Design the housing for a lab instrument's controls. Each cabinet has two panels, one for temperature and one for speed, and a single part must serve both: 1,200 a year.

Datum: the centre of the operating face; x right, mm.

- Fits a vertical cabinet front, 360 wide; 97 of height is free. M4 screws come from behind at x ±150, 22.5 above and below the datum.
- Printed film, 328 x 62 x 0.3, centred on the face. Under it a display filter, 106 x 28 x 0.5, centred at x 48.
- Circuit board 8 behind the face, held by 2.9 mm tapping screws at x 16.5 and 135, 20 above and below.
- Through the face: key switches at x 7 and 26, a lamp at x 16.5 and 9 up, digits from x 45.5 to 96.3 and 19 high, a 7 mm knob bush at x 121, whose body, 12 wide and 13.2 high, reaches to 1.5 behind the face.
- Read from above by someone standing. Mains wiring runs at the back of the same cabinet, some 270 behind, and the cabinet's front has an opening behind each panel.

At 1,200 a year one mould pays, provided that the part suits both panels. So it has windows for both keys, the lamp and four digits, and the film covers those a panel does not use. The material is flame-retardant ABS, because the part closes an opening in the cabinet that holds the mains wiring.

The shell is 360 x 96 x 46 mm with 2.5 mm walls, 2.4 at the leaning face, and 1° of draft. Its face leans back 15° to be read from above. The mould opens horizontally, so the windows run horizontally too, not square to the face.

Four bosses take threaded inserts for the M4 screws. They are cored from the front, which avoids thick plastic and sink marks; the film hides the openings.

The board's posts do stand square to the leaning face. They taper enough to leave the mould, but their 2.3 mm screw holes would catch, so these are drilled at moulded spots. A 0.5 mm recess takes the filter, so that the film lies flat. A raised bead surrounds the film.

The model, in CadQuery:

```python
"""Fascia. The origin is the middle of its lower back edge, with y to the back and z up.
The brief's datum is PANEL's origin, 48.5 above this and 36.5 in front."""

import math
import cadquery as cq

SIDES = (-1, 1)

HALF = 180
FASCIA_H, FASCIA_D, CREASE, LEAN, SHOULDER, WALL, DRAFT = 96, 46, 13, 15, 15, 2.5, 1
PANEL_Z = 48.5
OVERLAY = (328, 62)
BEAD = (4, 1.5)
PANEL = cq.Plane(
    origin=(0, (PANEL_Z - CREASE) * math.tan(math.radians(LEAN)) - FASCIA_D, PANEL_Z),
    xDir=(1, 0, 0),
    normal=(0, -math.cos(math.radians(LEAN)), math.sin(math.radians(LEAN))),
)
FASCIA_BOSSES = [(s * 150, z) for s in SIDES for z in (26, 71)]
INSERT_D = 5
WELL = 9
PILOT = (2.3, 5.9)
KEY_X = (26, 7)
LAMP_AT = (16.5, 9)
KNOB_X = 121
FILTER, FILTER_X, FILTER_T = (106, 28), 48, 0.5  # under the overlay
DISPLAY_X = 45.5
DIGIT = 12.7
DISPLAY_H = 19
BOARD_DEEP = 8
BOARD_HOLES = [(x, s * 20) for x in (16.5, 135) for s in SIDES]


def rounded(width, height, radius):
    """A rectangle with rounded corners."""
    return cq.Sketch().rect(width, height).vertices().fillet(radius)


def fascia_body(inset):
    """The fascia's outer shape, or the room so far inside it."""
    draft, lean = math.tan(math.radians(DRAFT)), math.tan(math.radians(LEAN))
    front, x, top = inset - FASCIA_D, HALF - inset, FASCIA_H - inset
    brow = (front + (top - CREASE) * lean) / (1 - draft * lean)  # where the panel meets the top
    plan = (
        cq.Workplane("XY")
        .workplane(offset=-1)
        .polyline([
            (-x - draft, 1),
            (x + draft, 1),
            (x + draft * (front - 1), front - 1),
            (-x - draft * (front - 1), front - 1),
        ])
        .close()
        .extrude(FASCIA_H + 2)
    )
    return (
        cq.Workplane("YZ")
        .workplane(offset=-HALF - 1)
        .polyline([
            (0, inset),
            (0, top),
            (brow, top + draft * brow),
            (front, CREASE),
            (front, inset - draft * front),
        ])
        .close()
        .extrude(2 * (HALF + 1))
        .intersect(plan)
        .edges("|X")
        .edges(">>Z[-2]")
        .fillet(SHOULDER - inset)
        .edges()
        .filter(lambda e: e.Center().y < -1 and (abs(e.Center().x) > 1 or e.Center().z < CREASE / 2))
        .fillet(max(3 - inset, 1))
    )


# cored from the front, under the overlay
bosses = cq.Workplane("XZ").pushPoints(FASCIA_BOSSES)
room = fascia_body(WALL).cut(bosses.eachpoint(cq.Solid.makeCone(4.5, 5.1, FASCIA_D), True))
fascia = (
    fascia_body(0)
    .cut(room)
    .cut(bosses.circle(INSERT_D / 2).extrude(WELL))
    .cut(bosses.eachpoint(cq.Solid.makeCone(2.8, 3.3, FASCIA_D, cq.Vector(0, 0, WELL)), True))
)

# round the overlay
grow = 2 * BEAD[0] + 1
bead = (
    cq.Workplane(PANEL)
    .placeSketch(rounded(OVERLAY[0] + grow, OVERLAY[1] + grow, 2 + grow / 2))
    .extrude(BEAD[1], taper=30)
    .cut(
        cq.Workplane(PANEL)
        .placeSketch(rounded(OVERLAY[0] + 1, OVERLAY[1] + 1, 2.5))
        .extrude(BEAD[1], taper=-30)
    )
    .faces(cq.selectors.DirectionMinMaxSelector(PANEL.zDir))
    .edges()
    .fillet(1.2)
)
fascia = fascia.union(bead)

# the filter's recess
recess = (
    cq.Workplane(PANEL)
    .workplane(offset=-FILTER_T)
    .center(FILTER_X, 0)
    .placeSketch(rounded(FILTER[0] + 0.4, FILTER[1] + 0.4, 2))
    .extrude(FILTER_T, taper=-30)
)
fascia = fascia.cut(recess)

posts = cq.Workplane(PANEL).workplane(offset=-BOARD_DEEP).pushPoints(BOARD_HOLES)
fascia = (
    fascia
    .union(posts.eachpoint(cq.Solid.makeCone(2.8, 4.6, BOARD_DEEP - 2), True))  # steep enough to leave the core
    .cut(posts.eachpoint(cq.Solid.makeCone(2, 2.65, BOARD_DEEP - PILOT[1], cq.Vector(0, 0, PILOT[1])), True))
    .cut(posts.circle(PILOT[0] / 2).extrude(PILOT[1]))
)

# windows under the overlay
windows = (
    cq.Workplane("XZ", origin=PANEL.origin)
    .workplane(offset=-8)
    .pushPoints([(x, -0.3) for x in KEY_X])
    .circle(4)
    .pushPoints([(LAMP_AT[0], LAMP_AT[1] - 0.6)])
    .circle(2)
    .pushPoints([(KNOB_X, 0)])
    .circle(9.5)
    .extrude(16)
)
display = (
    cq.Workplane("XZ", origin=PANEL.origin)
    .workplane(offset=-8)
    .center(DISPLAY_X + 2 * DIGIT, -0.3)
    .placeSketch(rounded(4 * DIGIT + 1.2, DISPLAY_H + 1.2, 0.6))
    .extrude(16)
)

result = fascia.cut(windows).cut(display)
```
